A scissor lift carries the camera's head box on a sewer crawler. One plate on each side joins box, top plate and links. Datum: the box's lower front corner; x to the tail, y up.

- Box, 93 long and 68 high: M4 threads at (11, 39), (19, 6.5), (87.5, 39), (87.5, 6.5), and an M6 pivot screw at (11, 60.5).
- Top plate, y = 68 to 80: M4 threads at x = 15, 50, 85, 185, 208, y = 74.
- The second link's bush, 9.95 across with a journal 3.4 long, slides at y = 60.5 from x = 102.6 to 196.9.
- With the lift down, the deck is at y = -1.6.

When the crawler is hoisted, the bush presses down on the plate with 56.7 N m divided by its distance from the pivot. Sewage splashes everything. 80 a year.

All the interfaces lie in one plane, so a flat laser-cut plate does the job. Stainless 304, 3 mm thick, resists sewage and gives the bush's 3.4 mm journal 0.4 mm of side play.

The plate covers the box's flank and runs back along the top plate's edge to x = 224. Nine 4.5 mm holes tie it to both, and a 6.6 mm hole passes the pivot screw. The slot is 10.2 mm wide and runs 0.5 mm past the bush's travel in front and 15 mm behind. Corners are rounded by 4 mm.

The strip under the slot is the weak place, so it is 12.4 mm high, with its lower edge at y = 43. With the bush a third of the way along, it presses with 440 N. As a beam fixed at both ends over 110 mm, the strip sees 7.2 N m at its front root. With its edge at y = 47 it would be only 8.4 mm high: 7200 / 35 = 205 MPa, right at the proof stress. The slot's corner adds to that, so the skin would yield there at the full hoisting load. At 12.4 mm, 3 x 12.4² / 6 = 77 mm³, and 7200 / 77 = 94 MPa, less than half the proof stress. If the narrow end behind the slot gave way to bending, the front root would see up to 9.0 N m, or 117 MPa, still well below proof. The slot's corner adds to these figures too, so the plate has to be tested.

CAD program (CadQuery, mm):

```python
"""Carrier plate. Drawn flat: x runs to the tail, y is the height."""

from math import cos, radians
import cadquery as cq

CLEAR = {2.5: 2.9, 3: 3.4, 4: 4.5, 5: 5.5, 6: 6.6, 8: 9}
LID_CHAMFER = 8
PLATE_T = 3
LINK_L = 192
LINK_RANGE = (14.5, 61.5)
SPAN_HIGH = LINK_L * cos(radians(LINK_RANGE[1]))
SLOT_W = 10.2
SLOT_END = 201
BOX_L = 93
BOX_H = 68
TOP_L = 214
TOP_T = 12
BOX_PIN = (11, 60.5)
TOP_SIDE_SCREWS = [(y, BOX_H + TOP_T / 2) for y in (15, 50, 85, 185, 208)]
BOX_SIDE_SCREWS = [(11, 39), (19, 6.5), (BOX_L - 5.5, 39), (BOX_L - 5.5, 6.5)]

top, rail, skirt, end = BOX_H + TOP_T, 43, BOX_L + 8, TOP_L + 10  # the rail leaves 12.4 under the slot, for hoisting
outline = [(0, 10), (10, 0), (skirt - 8, 0), (skirt, 8), (skirt, rail), (end - 6, rail), (end, rail + 6), (end, top - 6), (end - 6, top),
           (LID_CHAMFER, top), (0, top - LID_CHAMFER)]

plate = (
    cq.Workplane("XY")
    .polyline(outline).close()
    .extrude(PLATE_T)
    .edges("|Z").fillet(4)
    .faces(">Z").workplane(origin=(0, 0, 0))
    .pushPoints([(BOX_PIN[0] + (SPAN_HIGH - 0.5 + SLOT_END) / 2, BOX_PIN[1])])
    .slot2D(SLOT_END - SPAN_HIGH + 0.5 + SLOT_W, SLOT_W)
    .cutThruAll()
    .pushPoints(TOP_SIDE_SCREWS + BOX_SIDE_SCREWS)
    .hole(CLEAR[4])
    .pushPoints([BOX_PIN])
    .hole(CLEAR[6])
)

result = plate
```
